Wanted: the piece that keeps a bearing carrier, and the two bearings in it, inside a robot's wrist housing. Gear thrust pushes outward on the bearings with about 240 N.

Centre everything on the carrier's axis. The carrier's flange, 58 mm across, and the outer bearing ring, 28 mm across, end flush with the housing's face. Four M4 threads in the housing, on a 50 mm circle at 45° to the line described next, are reached through holes in the flange. A gear hub of 23 mm turns in the middle.

Along one line through the centre, the foot of a neighbouring pin begins 29.5 mm away and stands 5 mm high. Over that foot an idler gear turns, 7 mm above the face. Fitters should not have to think about which way round the piece goes. It lives in grease, inside a closed gear case; 400 are needed each year.

All the faces to be held are flush, so one flat ring holds them. It is laser-cut from 2.28 mm S235 and tumbled to take off the burrs. Four screws share 240 N, only 60 N each, and the ring stays well below the idler gear at 7 mm.

The 25 mm hole leaves 1 mm round the turning hub and still overlaps the bearing's 28 mm outer ring by 1.5 mm. Four 4.5 mm holes lie on the 50 mm circle.

A round piece of 59 mm would just touch the pin's foot, 29.5 mm away. I cut four flats, 57 mm across, which leaves 1 mm there. One flat would do, but with four the ring fits in any of its four positions. The flats lie between the screws, so the holes keep their full 2.25 mm of rim.

The model, in CadQuery:

```python
"""Cartridge retainer."""

import math
import cadquery as cq

CLEAR = {3: 3.4, 4: 4.5, 5: 5.5, 6: 6.6, 8: 9, 10: 11, 12: 13.5, 16: 17.5, 20: 22}


def polar(radius, angle):
    return radius * math.cos(math.radians(angle)), radius * math.sin(math.radians(angle))


RETAINER_T = 2.28


def round_of(ring):
    """The places of a ring of screws, evenly spaced from half a step; a ring of nine, not used here, stands in threes."""
    circle, count, m = ring
    if count == 9:
        return [polar(circle / 2, group + step) for group in (60, 180, 300) for step in ((-15, 0, 15) if m > 12 else (-20, 0, 20))]
    return [polar(circle / 2, (k + 0.5) * 360 / count) for k in range(count)]


CARTRIDGE_SCREWS = (50, 4, 4)  # a ring of screws: circle, count, m
CARTRIDGE_FLATS = 57  # four flats on its retainer, so that it clears the side idler's foot whichever way it goes on
CARTRIDGE_RETAINER = (59, 25, CARTRIDGE_SCREWS, CARTRIDGE_FLATS)  # d, bore, screws, flats


def retainer_plate(retainer, thickness):
    d, bore, screws, flats = retainer
    circle, count, m = screws
    plate = cq.Workplane("XY").circle(d / 2).extrude(thickness)
    if flats:
        plate = plate.intersect(cq.Workplane("XY").rect(flats, flats).extrude(thickness))
    plate = plate.cut(cq.Workplane("XY").circle(bore / 2).extrude(thickness))
    return plate.cut(cq.Workplane("XY").pushPoints(round_of(screws)).circle(CLEAR[m] / 2).extrude(thickness))


result = retainer_plate(CARTRIDGE_RETAINER, RETAINER_T)
```
